This part is the front of a plug-in electronics card: it carries the board, fixes it to a steel wall and gives a hand something to pull, up to 40 N. Measure from the centre of the board's underside, x to the left seen from the front, and back from the wall's face. The board starts 0.3 mm back, is 1.6 mm thick and has M3 holes at x = ±20, 27.3 mm back; on it stand sockets 16 × 13.5 mm at x = 8.5, 7.5 × 2.6 mm at −9 and 7.1 × 14.5 mm at −18.5. The wall's bay is 54 mm wide, from 4.8 mm below to 19.2 mm above, with M3 threads at x = ±35, 8.75 mm up. Neighbours leave 45 mm to each side, 16 mm below and 27 mm above. Indoors; 4,000 a year.

Plate, shelf and handle can be one piece of 1.21 mm DC01 steel, so there are no joints to work loose. A laser cuts it, since the three port openings match no stock punch. Each opening has 0.4 mm of play round its socket.

The plate is 80 × 25.5 mm. Its 4.8 mm holes take clinched retainers, so the screws stay with the card, and 2.6 mm of metal is left outside each hole.

The shelf folds inward. It is 52 mm wide, to pass the 54 mm bay, and reaches 34 mm back, past the board's screws. Its underside lies 4 mm below the board and clears the bay's lower edge by 0.8 mm.

The pull tab folds outward at the top, 14 mm wide and 13 mm from the wall. It stands left of the largest socket, clear of the plugs. A 40 N pull bends the plate at the foot of the fold, 2.6 mm below the tab, with about 31 MPa. It bends the shelf's fold harder: once the screws are undone, the shelf alone holds the plate, 24 mm below the pull. That makes about 77 MPa on average over the shelf's 52 mm, and more on the tab's side. DC01 may yield from 140 MPa, so pull the tab of a first piece with 40 N and see that the shelf's fold keeps its angle before the rest are made. Slits of 1.5 mm beside both folds keep the bends from tearing the plate. Powder coat finishes it.

CAD program (CadQuery, mm):

```python
"""Card plate. Its back lies on y = 0, its lower edge on z = 0; the shelf that is bent in there carries the card, the tab above pulls it."""

import cadquery as cq

D = 368
T = 1.21  # 18 gauge sheet, bent at a radius of one thickness
KNEE = 2 * T  # outside radius of a bend
RELIEF = 0.8
SLIT = 1.5
NOTCH = KNEE + RELIEF
CARD_X = -100
PLATE, PLATE_Z, PLATE_SCREWS = (80, 25.5), 12.3, 70
TAB_X, TAB = 24, (14, 13)  # the card's pull tab: width and reach
RETAINER_HOLE = 4.8
JACK_X, JACK = 8.5, (16, 13.5, 21.5)  # on the card: width, height, depth
MICRO_X, MICRO = -9, (7.5, 2.6, 5)
USB_X = -18.5
USB = (7.1, 14.5, 19.5)
PORT_PLAY = 0.4
PCB = 1.6
STANDOFF_D = 4.2
CARD_Y = D / 2 - 0.3
CARD_POST = 4
SHELF = (52, 34)
CARD_Z, CARD_HOLES = PLATE_Z + CARD_POST, [(-20, -27), (20, -27)]
BAY_SCREWS = [(CARD_X + s * PLATE_SCREWS / 2, PLATE_Z + PLATE[1] / 2) for s in (-1, 1)]
CARD_TOP = CARD_Z + PCB
PORTS = [(JACK_X, JACK), (MICRO_X, MICRO), (USB_X, USB)]


def bent_edge(length, reach):
    """A bend along x and the flange behind it; the outer faces lie on y = 0 and z = 0."""
    return (
        cq.Workplane("YZ")
        .moveTo(KNEE, 0)
        .lineTo(reach, 0)
        .lineTo(reach, T)
        .lineTo(KNEE, T)
        .tangentArcPoint((T, KNEE), relative=False)
        .lineTo(T, NOTCH)
        .lineTo(0, NOTCH)
        .lineTo(0, KNEE)
        .tangentArcPoint((KNEE, 0), relative=False)
        .close()
        .extrude(length / 2, both=True)
    )


plate = (
    cq.Workplane("XZ")
    .rect(*PLATE, centered=(True, False))
    .pushPoints([(x - CARD_X, z - PLATE_Z) for x, z in BAY_SCREWS])
    .circle(RETAINER_HOLE / 2)
)
for x, (wide, high, _) in PORTS:
    plate = plate.moveTo(x, CARD_TOP - PLATE_Z + high / 2).rect(wide + 2 * PORT_PLAY, high + 2 * PORT_PLAY)
plate = plate.extrude(-T)

notches = (
    cq.Workplane("XZ")
    .rect(SHELF[0] + 2 * SLIT, 2 * NOTCH)
    .moveTo(TAB_X, PLATE[1])
    .rect(TAB[0] + 2 * SLIT, 2 * NOTCH)
    .extrude(-T)
)
shelf = bent_edge(SHELF[0], SHELF[1] + T).rotate((0, 0, 0), (0, 0, 1), 180).translate((0, T, 0))
tab = bent_edge(*TAB).rotate((0, 0, 0), (0, 1, 0), 180).translate((TAB_X, 0, PLATE[1]))
card_holes = (
    cq.Workplane("XY")
    .pushPoints([(x, y + CARD_Y - D / 2) for x, y in CARD_HOLES])
    .circle(STANDOFF_D / 2)
    .extrude(T)
)

result = plate.cut(notches).union(shelf).union(tab).cut(card_holes)
```
